A flow controller's port gasket stands 1.2 mm out of the port face and would drop out or be scratched before mounting. This part carries and guards it, then gets out of the way when a flat base comes up against the port face.

Around the port is a ring groove: inner wall 8.5 mm, outer wall 10.4, depth 3.8. A slit ring of 0.5 mm wire, carried by the part, rubs on the outer wall and gives 1 to 2 N of hold. The gasket sits in a flat slit ring, 0.75 wide, that must close to 7.1 inside as it presses on this part. Used parts are pushed out from behind with a pin. Cleanroom, dry, no plating that flakes. 6,000 a year.

The groove's depth sets the length. At 3.7 mm the sleeve goes wholly into 3.8, so it can't hold the base off the gasket. Drawn out, it stands 2.2 beyond the port face, 1 mm past the gasket, with 1.5 still inside.

The bore of 8.6 slides over the 8.5 wall and closes the flat ring to 8.6 − 1.5 = 7.1. The outside is 9.8, with a collar of 10.3 at the inner end that guides in the 10.4 wall.

The collar carries the wire's groove, 0.7 wide and 9.3 at its floor. The closed wire is 9.4 inside, so it rubs on the wall and doesn't jam. That leaves 0.35 mm of sleeve behind the groove, enough for a few newtons.

It is turned, bored and grooved from 316L bar in one chucking, then tumbled and passivated. The outer end has a 0.2 chamfer.

The part in CadQuery (millimetres):

```python
"""Gasket retainer. A sliding sleeve that carries the gasket and guards its bead until the unit is mounted. Origin in the port face."""

import cadquery as cq

RECESS_D = 10.4
RETAINER_D, RETAINER_BORE, RETAINER_OUT = 9.8, 8.6, 2.2
RETAINER_IN, COLLAR_D, COLLAR_Z = 1.5, 10.3, 0.2
WIRE_Z = 0.85
WIRE_GROOVE_D = 9.3
WIRE_GROOVE_W = 0.7

collar = (
    cq.Workplane("XY", origin=(0, 0, COLLAR_Z))
    .circle(COLLAR_D / 2)
    .extrude(RETAINER_IN - COLLAR_Z)
)

wire_groove = (
    cq.Workplane("XY", origin=(0, 0, WIRE_Z - WIRE_GROOVE_W / 2))
    .circle(RECESS_D / 2)
    .circle(WIRE_GROOVE_D / 2)
    .extrude(WIRE_GROOVE_W)
)

retainer = (
    cq.Workplane("XY", origin=(0, 0, -RETAINER_OUT))
    .circle(RETAINER_D / 2)
    .extrude(RETAINER_IN + RETAINER_OUT)
    .edges("<Z")
    .chamfer(0.2)
    .union(collar)
    .faces(">Z")
    .workplane(origin=(0, 0, RETAINER_IN))
    .hole(RETAINER_BORE)
    .cut(wire_groove)
)

result = retainer
```
